A guide roller on top of a tow tractor keeps a cart in line, and this part holds the roller up. The product has two, so 600 a year.

Heights are from the top of the 10 mm steel chassis plate on which the part stands. The plate has an M8 thread on the roller's axis, and an M8 × 70 screw comes down from above through a 16 mm washer, 1.6 mm thick. A deck between 21 and 25 mm has a 24 mm hole round the part. The roller is plastic, 23 mm high with a 13 mm bore; its underside runs at 36 mm. It must turn freely without lifting off.

The cart's rail pushes sideways with up to 340 N at 50 mm. Indoors, dry, no lubrication.

340 N at 50 mm tips the post with 17 N m, and one central screw has to hold it down. A turned sleeve clamped by that screw does this without welding, and comes off with a key if it is damaged. I use free-cutting steel, blackened.

The foot is 22 mm across, the most that passes the deck's hole with 1 mm all round. With its 8.5 mm bore and chamfered edge, bending there is 17,000 / 885 = 19 MPa. The M8, tightened to about 8 kN, presses the foot with 28 MPa, so the joint stays shut. The journal's thin end then takes 8,000 / 53 = 150 MPa.

At 36 mm the post steps down to a 12.8 mm journal, which leaves the roller 0.2 mm of play and a shoulder to run on. Bending at its root is 340 × 14 / 166 = 29 MPa. The journal is 23.5 mm long, so the washer clamps on steel and the roller keeps 0.5 mm of end play.

The part in OpenSCAD (millimetres):

```openscad
// Roller post.

$fn = 96;

LEAD_IN = 0.5;
ROLLER_Z = 291;
ROLLER_H = 23;
POST_D = 22;
POST_JOURNAL_D = 13;
POST_BORE = 8.5;
BRIDGE_Z = 245;
BRIDGE_T = 10;
BRIDGE_TOP = BRIDGE_Z + BRIDGE_T;
END_PLAY = 0.5;

POST_H = ROLLER_Z + ROLLER_H + END_PLAY - BRIDGE_TOP;

module post() {
    journal = POST_JOURNAL_D - 0.2;
    shoulder = ROLLER_Z - BRIDGE_TOP;

    rotate_extrude()
        polygon([
            [POST_BORE / 2, 0],
            [POST_D / 2 - LEAD_IN, 0],
            [POST_D / 2, LEAD_IN],
            [POST_D / 2, shoulder],
            [journal / 2, shoulder],
            [journal / 2, POST_H - LEAD_IN],
            [journal / 2 - LEAD_IN, POST_H],
            [POST_BORE / 2, POST_H]
        ]);
}

post();
```
